- Seals an outer suction pad of a vacuum lifter against sawn stone that is wet, gritty and not quite flat.
- Datum: underside of the pad plate.
- Groove in that underside: 312 x 512 outside, corners R56, 14 wide, 5 deep.
- Rubber strips inside the pad stand 2 below the datum. The slab comes to rest on them, and they carry it when it is turned upright.
- Vacuum of 64 kPa and more inside; the pad must then hold 8.7 kN.
- The seal must touch the slab before the strips do, and recover after each lift.
- It wears and is changed in the yard, without machining or setting.
- Two pads per lifter, 300 lifters a year: 600 seals.

The seal only has to keep air out; the strips carry the slab. That allows a soft material that follows saw marks and grit: closed-cell EPDM foam, which lets neither air nor water through its body.

It is 10 thick. Five lie in the groove and five stand out, so the seal meets the stone 3 mm before the strips do. When the slab rests on them the foam is squeezed from 10 to 7, by 30%, and only 2 mm remain exposed. The groove's inner wall keeps the vacuum from drawing the ring inward.

The ring fills the groove's width of 14 and follows its R56 corners. It encloses 284 x 484 mm, or 0.136 m² with the corners taken off: at 64 kPa that is 8.7 kN.

Die cutting from sheet gives one thickness all round and a ring without a joint that could leak. A steel-rule die is cheap enough for 600 a year. Adhesive tape holds the seal in its groove, and a worn one is pulled out by hand.

CAD program (build123d, mm):

```python
"""Pad seal, drawn unsqueezed.

z = 0 is the face that meets the slab. The datum, the underside of the pad plate, is at z = 5, and the groove's floor at z = 10.
"""

from functools import cache
from build123d import *

CUT = Mode.SUBTRACT
PAD_W = 320
PAD_L = 520
PAD_R = 60
SEAL_W = 14
SEAL_INSET = 4
SEAL_T = 10


def rounded(width, height, radius, wall=0, at=(0, 0)):
    """A rounded rectangle; with a wall, the section of a tube."""
    with BuildSketch(mode=Mode.PRIVATE) as face:
        with Locations(at):
            RectangleRounded(width, height, radius)
            if wall:
                RectangleRounded(width - 2 * wall, height - 2 * wall, radius - wall, mode=CUT)
    return face.sketch


def prism(face, start, end, plane=Plane.XY, mode=Mode.ADD):
    extrude(plane.offset(start) * face, end - start, dir=plane.z_dir, mode=mode)


def seal_path(width, length, radius):
    return rounded(width - 2 * SEAL_INSET, length - 2 * SEAL_INSET, radius - SEAL_INSET, SEAL_W)


@cache
def make_pad_seal():
    with BuildPart() as part:
        prism(seal_path(PAD_W, PAD_L, PAD_R), 0, SEAL_T)
    return part.part


result = make_pad_seal()
```
